A pair of ball bearings, 26 mm outside, sits flush in the outer face of a bearing plate and takes the thrust of a drive screw; this part keeps their outer rings in when the screw pushes outward with up to 1,450 N. From the screw's axis, the plate offers two M5 threads 20 mm to either side, a turning spacer of 14 mm diameter passes through the middle, the inner rings reach 15.1 mm diameter, a sensor hangs 18 mm above, and bracket walls stand 31.75 mm to each side. It works dry inside a closed housing, and 300 are needed a year.

Only the outer ring may be touched, so the opening is 22 mm: it overlaps the 26 mm ring by 2 mm all round and stays clear of the inner ring and spacer. Round it I leave a 34 mm disc, which passes 1 mm under the sensor, with two 15 mm wide ears for the screws. The whole is 55 mm across and fits between the bracket walls.

The most stressed section runs through the axis, with 6 mm of metal on each side of the opening. At 1,450 N each screw holds 725 N. The bending moment there is 725 × (20 - 7.6) = 9.0 N m, and in 4 mm plate this gives about 280 MPa. S355 bears that; mild steel would not. It is a flat laser-cut piece with 5.5 mm screw holes, zinc plated.

CAD program (CadQuery, mm):

```python
"""Retainer."""

import cadquery as cq

SIDES = (-1, 1)
CLEARANCE = {3: 3.4, 4: 4.5, 5: 5.5, 6: 6.6, 8: 9}
BEARING_D = 26
BEARING_RELIEF = 22
RETAINER_T = 4
RETAINER_SCREW_Y = 20

retainer = (
    cq.Workplane("XY")
    .circle(BEARING_D / 2 + 4)
    .extrude(RETAINER_T)
    .union(
        cq.Workplane("XY")
        .slot2D(2 * RETAINER_SCREW_Y + 15, 15, 90)
        .extrude(RETAINER_T)
    )
    .faces(">Z")
    .workplane(origin=(0, 0, 0))
    .hole(BEARING_RELIEF)
    .pushPoints([(0, s * RETAINER_SCREW_Y) for s in SIDES])
    .hole(CLEARANCE[5])
)

result = retainer
```
